An actuator's motor makes up to 76.9 turns between its end stops, and this wheel must bring them within the ten turns of a potentiometer. It meshes with a stainless pinion of 10 teeth, module 0.4, profile shift +0.4 and 4 mm width. The shafts are parallel, 18 mm apart, adjustable by 0.8 mm each way. The wheel turns on a 9.96 mm seat between a collar and a clip 3 mm apart, where a disc spring takes 0.5 mm and presses it with 24 N. At times it slips there. A round wall lies 36 mm from the pinion's axis. Make 400 a year.

Ten turns need at least 77 teeth against the pinion's 10. Eighty give 76.9 / 8 = 9.6 turns and, at module 0.4, a centre distance of exactly 18 mm, the middle of the adjustment.

The pinion's teeth are shifted outward by 0.4 of a module, so these are shifted inward by the same amount to keep that distance. The wheel is then 32.5 mm across the tips and clears the wall by 1.8 mm, or 1.0 mm at the end of the adjustment. A tooth thinning of 0.1 mm keeps the mesh free.

Spring and clip leave 2.5 mm for the width, which lies wholly within the pinion's 4 mm. Brass slides well on the stainless seat and against the steel clip when the wheel slips, and it hobs cleanly at this small module. The 10 mm bore has small chamfers on both sides.

The part in build123d (millimetres):

```python
"""Sensor wheel."""

import math
from build123d import *

SMALL_EDGE = 0.3
MODULE = 0.4
WHEEL_TEETH = 80
SHIFT = 0.4
WHEEL_PLAY = 0.1
WHEEL_BORE, WHEEL_W = 10, 2.5


def rims(part, d, *levels):
    """The full circles of that diameter at these heights."""
    circles = part.edges().filter_by(GeomType.CIRCLE).filter_by(lambda e: e.is_closed)
    return [e for e in circles if abs(2 * e.radius - d) < 1e-4 and any(abs(e.arc_center.Z - z) < 1e-4 and abs(e.center().Z - z) < 1e-4 for z in levels)]


def tip_diameter(teeth, shift):
    return MODULE * (teeth + 2 + 2 * shift)


def gear_outline(teeth, shift, backlash, z):
    """Involute teeth of 20 degrees, one of them on +x."""
    pressure = math.radians(20)
    base, tip, root = MODULE * teeth / 2 * math.cos(pressure), tip_diameter(teeth, shift) / 2, MODULE * (teeth / 2 - 1.25 + shift)
    half = (math.pi / 2 + 2 * shift * math.tan(pressure) - backlash / MODULE) / teeth + math.tan(pressure) - pressure
    start = max(base, root)
    flank = [(r, half - math.tan(a := math.acos(base / r)) + a) for r in (start, (start + tip) / 2, tip)]
    with BuildSketch(Plane.XY.offset(z)) as outline:
        with BuildLine():
            for k in range(teeth):
                def spot(r, angle):
                    return r * math.cos(angle + 2 * math.pi * k / teeth), r * math.sin(angle + 2 * math.pi * k / teeth)
                ThreePointArc([spot(r, -a) for r, a in flank])
                Line(spot(tip, -flank[2][1]), spot(tip, flank[2][1]))
                ThreePointArc([spot(r, a) for r, a in flank])
                gap = flank[0][1], 2 * math.pi / teeth - flank[0][1]
                floor = [spot(root, a) for a in gap] if root < start else []
                Polyline(spot(start, gap[0]), *floor, spot(start, gap[1]))
        make_face()
    return outline.sketch


with BuildPart() as wheel:
    extrude(gear_outline(WHEEL_TEETH, -SHIFT, WHEEL_PLAY, 0), WHEEL_W, dir=(0, 0, 1))
    Hole(WHEEL_BORE / 2)
    chamfer(rims(wheel, WHEEL_BORE, 0, WHEEL_W), SMALL_EDGE)

result = wheel.part
```
